A slot sensor on the fixed arm of a coating machine must report when the die's slide is 1 mm short of its top stop, so the slide needs something to break the beam. Put the datum on the slide plate's back, opposite the middle of the sensor's slot and level with the beam when the slide is at its top: the slot is 5 mm wide and reaches from 31 to 40 mm behind the plate, and the plate has M3 threads 10 mm to the left at z -3 and -11. A spring begins 3.5 mm to the right and a ball block 20 mm to the left; the slide travels 37.5 mm up and down, and 60 machines are built a year.

The sensor stands well behind the plate, so the flag is an angle: a foot on the plate and a blade that reaches back. One bend in 1.5 mm stainless sheet, laser cut, does it.

The blade is 38 mm long. It enters the slot by 7 mm and stops 2 mm short of its floor, with 1.75 mm free on each side, so small errors in mounting do no harm. Its upper edge lies 1 mm above the beam when the slide is at its top, which makes the sensor switch 1 mm before the stop.

The foot points left, because the spring leaves less than 3 mm beside the blade on the right. At 15 mm long it also stays 5 mm from the ball block. Foot and blade are both 16 mm high. The beam needs far less, but the foot has to hold two screws 8 mm apart, which keep the flag from turning.

The part in build123d (millimetres):

```python
"""Lift flag. The origin is at half its height, 7 mm below the brief's datum."""

import math
from dataclasses import dataclass
from functools import cache
from build123d import *

RIGHT = Vector(1, 0, 0)
BACK, FRONT = Vector(0, 1, 0), Vector(0, -1, 0)
UP = Vector(0, 0, 1)
CUT = Mode.SUBTRACT
CAP = "ISO4762"
BUTTON = "ISO7380"
SUNK = "ISO10642"
CLEARANCE = {2.5: 2.9, 3: 3.4, 4: 4.5, 5: 5.5, 6: 6.6, 8: 9}
CAP_HEAD = {2.5: (4.5, 2), 3: (5.5, 2.5), 4: (7, 3), 5: (8.5, 4), 6: (10, 5), 8: (13, 6)}  # across, key
BUTTON_HEAD = {3: (5.7, 2), 4: (7.6, 2.5), 5: (9.5, 3)}
DIE_X = -112  # middle of chuck, die and lift
FLAG_T = 1.5
ARM_FACE = 45
PLATE_FACE = -13
PLATE_T = 12
PLATE_BACK = PLATE_FACE + PLATE_T
LIFT_SENSOR_OFF, LIFT_FLAG_Z, LIFT_FLAG_H = -59, 552, 16


def about(middle, size):
    """The two ends of a size that is centred on middle."""
    return middle - size / 2, middle + size / 2


def polar(radius, angle):
    return radius * math.cos(math.radians(angle)), radius * math.sin(math.radians(angle))


def circle_of(diameter, angles=(45, 135, 225, 315)):
    return [polar(diameter / 2, a) for a in angles]


def facing(point, way, across=None):
    """A place whose z axis points along way."""
    return Plane(origin=point, z_dir=way, x_dir=across or (BACK if abs(way.X) > 0.5 else RIGHT)).location


def boss(points, way, diameter, length, mode=Mode.ADD):
    with Locations(*[facing(p, way) for p in points]):
        Cylinder(diameter / 2, length, align=(Align.CENTER, Align.CENTER, Align.MIN), mode=mode)


def bore(points, way, diameter, depth):
    boss(points, way, diameter, depth, CUT)


def outline(*corners):
    """A sketch through corners (u, v), rounded where a radius follows."""
    with BuildSketch(mode=Mode.PRIVATE) as shape:
        Polygon(*[c[:2] for c in corners], align=None)
        for u, v, radius in (c for c in corners if len(c) == 3):
            fillet(shape.vertices().sort_by_distance((u, v, 0))[0], radius)
    return shape.sketch


def hexagon(flats):
    return outline(*circle_of(flats / math.cos(math.radians(30)), range(0, 360, 60)))


def bent(thickness, *corners):
    """The section of a bent sheet. corners follow one face, with the metal on their left; a third number is
    that face's radius, else the inside radius is one thickness."""
    points = [Vector(c[:2]) for c in corners]
    ways = [(b - a).normalized() for a, b in zip(points, points[1:])]
    near, far = [], []
    for corner, point, before, after in zip(corners, points, [ways[0], *ways], [*ways, ways[-1]]):
        other = point + UP.cross(before + after) * (thickness / (1 + before.dot(after)))
        turn = before.cross(after).Z
        radius = corner[2] if len(corner) == 3 else thickness * (2 if turn > 0 else 1)
        rounded = abs(turn) > 1e-6
        near.append((point.X, point.Y, radius)[:2 + rounded])
        far.append((other.X, other.Y, radius - math.copysign(thickness, turn))[:2 + rounded])
    return outline(*near, *far[::-1])


def prism(sketch, axis, span, mode=Mode.ADD):
    """Extrudes a sketch along "X" (drawn in y, z), "Y" (x, z) or "Z" (x, y)."""
    plane, way = {"X": (Plane.YZ, RIGHT), "Y": (Plane.XZ, BACK), "Z": (Plane.XY, UP)}[axis]
    extrude(Pos(way * min(span)) * (plane * sketch), amount=abs(span[1] - span[0]), dir=way, mode=mode)


def turned(*corners, mode=Mode.ADD):
    """Revolves corners (radius, z) about z."""
    revolve(Plane.XZ * outline(*corners), Axis.Z, mode=mode)


@dataclass
class Screws:
    """Like screws that do one job: the way their shanks point, and the seats of their heads in the machine."""
    name: str
    standard: str
    d: float
    length: float
    way: Vector
    seats: list

    def seen_from(self, at):
        """Seats and way in the coordinates of the piece that lies at this place."""
        plane = Plane(at)
        return [plane.to_local_coords(Vector(p)) for p in self.seats], plane.to_local_coords(plane.origin + self.way)

    def copies(self):
        return [facing(p, -self.way) * make_screw(self.standard, self.d, self.length) for p in self.seats]

    @property
    def names(self):
        return [f"{self.name}-{k + 1}" for k in range(len(self.seats))]


def clearance_holes(at, *sets):
    for screws in sets:
        seats, way = screws.seen_from(at)
        bore(seats, way, CLEARANCE[screws.d], screws.length)
        if screws.standard == SUNK:
            with Locations(*[facing(p, way) for p in seats]):
                Cone(1.12 * screws.d, screws.d / 2, 0.62 * screws.d, align=(Align.CENTER, Align.CENTER, Align.MIN), mode=CUT)


AT_LIFT_FLAG = Pos(DIE_X + LIFT_SENSOR_OFF, PLATE_BACK, LIFT_FLAG_Z)
LIFT_FLAG_SCREWS = Screws("Lift flag screw", BUTTON, 3, 8, FRONT, [(DIE_X + LIFT_SENSOR_OFF - 10, PLATE_BACK + FLAG_T, z) for z in about(LIFT_FLAG_Z, 8)])


@cache
def make_screw(standard, d, length):
    r, lead = d / 2, min(0.12 * d, 0.6)
    shank = [(0, -length), (r - lead, -length), (r, lead - length)]
    with BuildPart() as screw:
        if standard == CAP:
            (head, key), top = CAP_HEAD[d], d
            turned(*shank, (r, 0), (head / 2, 0), (head / 2, 0.9 * top), (0.45 * head, top), (0, top))
        elif standard == BUTTON:
            (head, key), top = BUTTON_HEAD[d], 0.55 * d
            with BuildSketch(Plane.XZ):
                with BuildLine():
                    Polyline((0.62 * key, top), (0, top), *shank, (r, 0), (head / 2, 0), (head / 2, 0.15 * top))
                    RadiusArc((0.62 * key, top), (head / 2, 0.15 * top), 0.55 * head)
                make_face()
            revolve(axis=Axis.Z)
        elif standard == SUNK:
            key, top = BUTTON_HEAD[d][1], 0
            turned(*shank, (r, -0.62 * d), (1.12 * d, 0), (0, 0))
        else:
            key, top = d / 2, 0
            turned(*shank, (r, 0), (0, 0))
        prism(hexagon(key), "Z", (top - d * (0.55 if standard == CAP else 0.35), top), CUT)
    return screw.part


def sensor_flag(reach, span):
    """A foot on y = 0, and a blade that stands out from it."""
    prism(bent(FLAG_T, (-15, 0), (FLAG_T / 2, 0), (FLAG_T / 2, reach)), "Z", span)


with BuildPart() as flag:
    sensor_flag(ARM_FACE - 8 - PLATE_BACK, about(0, LIFT_FLAG_H))
    clearance_holes(AT_LIFT_FLAG, LIFT_FLAG_SCREWS)

result = flag.part
```
